A stackable battery module has a pocket near each end of its floor. The pocket drops over a handle on the module below and steers the module into place. Two identical halves, joined at the pocket's long mid-plane, make one pocket. Design the half. Heights count from the lid below.

- The handle is 46 mm high. It is 18 mm thick at the lid and 15 mm at the top. Its half-length is 79 mm at the lid, 74 mm at 26 mm up and 63 mm at the top.
- The pocket must find a handle 8 mm off in any direction, then leave about 1 mm of play each way.
- It is welded onto the floor's upper face, 1.5 mm up, round a 35 x 160 mm opening. The floor is 1.5 mm steel.
- Water in the pocket must not enter the case.
- A floating plug comes within 19 mm of the mid-plane, from 5 mm up.
- 400,000 halves a year.

A whole pocket would be 48 mm deep and only 19 mm wide, a poor shape to draw. Split along its mid-plane, each half is a dish 9.5 mm deep, growing to 17.5 mm at the mouth, and one press stroke forms it. I use DC01 steel, 1.5 mm thick like the floor it is welded to.

The mouth flares by 8 mm over a height of 12 mm. Its half-width of 17.5 mm, less the grip's 7.5 mm, catches a handle 10 mm off. The straight part above the flare leaves about 1 mm a side at its foot.

The ends lean in from a half-length of 80 mm at the mouth to 70 mm at the top, so they centre the handle lengthwise as the module sinks. The ceiling is 49.5 mm above the lid, 3.5 mm clear of the grip. Inner radii of 3 mm, two thicknesses, and 12 mm top corners let the sheet flow. The flat side and closed edges leave a single seam between the halves.

CAD program (FreeCAD, mm):

```python
"""Pocket half, lying on its open side: y runs up the pocket from the floor's upper face, 1.5 above the lid below, and z out from the mid-plane."""

import FreeCAD as App
import Part
from FreeCAD import Vector
from math import atan, sin, tan

sheet = 1.5
draw_r = 3
pocket_w, pocket_bow, pocket_r = 19, [(80, 0), (70, 48)], 12  # takes and centres the handle below
flare, flare_h = 8, 12  # of each side of its mouth: it finds a handle that is 10 off


def pocket_form(skin, bottom=0):
    """The room within a pocket half's inner face (skin 0) or its outer one; it runs on past the mouth at y = 0."""
    (mouth, _), (top, high) = pocket_bow
    lean = (mouth - top) / high
    half = [(mouth + 10 * lean + skin, -10), (top + skin * (1 - lean), high + skin)]
    side, knee = pocket_w / 2 + skin, flare_h + skin * tan(atan(flare / flare_h) / 2)
    profile = [(-10, bottom), (2 * high, bottom), (2 * high, side), (knee, side), (-10, side + (knee + 10) * flare / flare_h)]
    section = rounded([Vector(-2 * mouth, y, z) for y, z in profile], [0, 0, 0, 2 * draw_r + sheet - skin, 0])
    form = section.extrude(Vector(4 * mouth, 0, 0))
    outline = bow(half, [pocket_r + skin]).translated(Vector(0, 0, -4 * side))
    form = form.common(outline.extrude(Vector(0, 0, 8 * side)))
    # the upper edges of the walls, without those that cross the top from wall to wall
    rim = [e for e in form.Edges if e.BoundBox.ZMin > side - 1
           and (abs(e.CenterOfMass.x) > 1 or e.CenterOfMass.y > high - 1)]
    return form.makeFillet(draw_r + skin, rim)


def bow(half, radii):
    """The pocket's outline in side view, as a face, from its right half."""
    points = half + [(-y, z) for y, z in reversed(half)]
    radii = [0] + radii
    return rounded([Vector(y, z, 0) for y, z in points], radii + radii[::-1])


def rounded(points, radii):
    """A polygon's face, with a radius for each corner (0 leaves it sharp)."""
    corners = []
    for i, (p, r) in enumerate(zip(points, radii)):
        back = (points[i - 1] - p).normalize()
        ahead = (points[(i + 1) % len(points)] - p).normalize()
        angle = back.getAngle(ahead) / 2
        reach = r / tan(angle)
        middle = p + (back + ahead).normalize() * (r / sin(angle) - r)
        corners.append((p + back * reach, middle, p + ahead * reach))
    edges = []
    for i, (start, middle, end) in enumerate(corners):
        edges.append(Part.LineSegment(corners[i - 1][2], start).toShape())
        if radii[i] > 0:
            edges.append(Part.Arc(start, middle, end).toShape())
    return Part.Face(Part.Wire(edges))


outer, inner = pocket_form(sheet), pocket_form(0)
beyond_mouth = Part.makeBox(200, 20, 60, Vector(-100, -20, -10))

result = outer.cut(inner).cut(beyond_mouth)
Part.show(result)
```
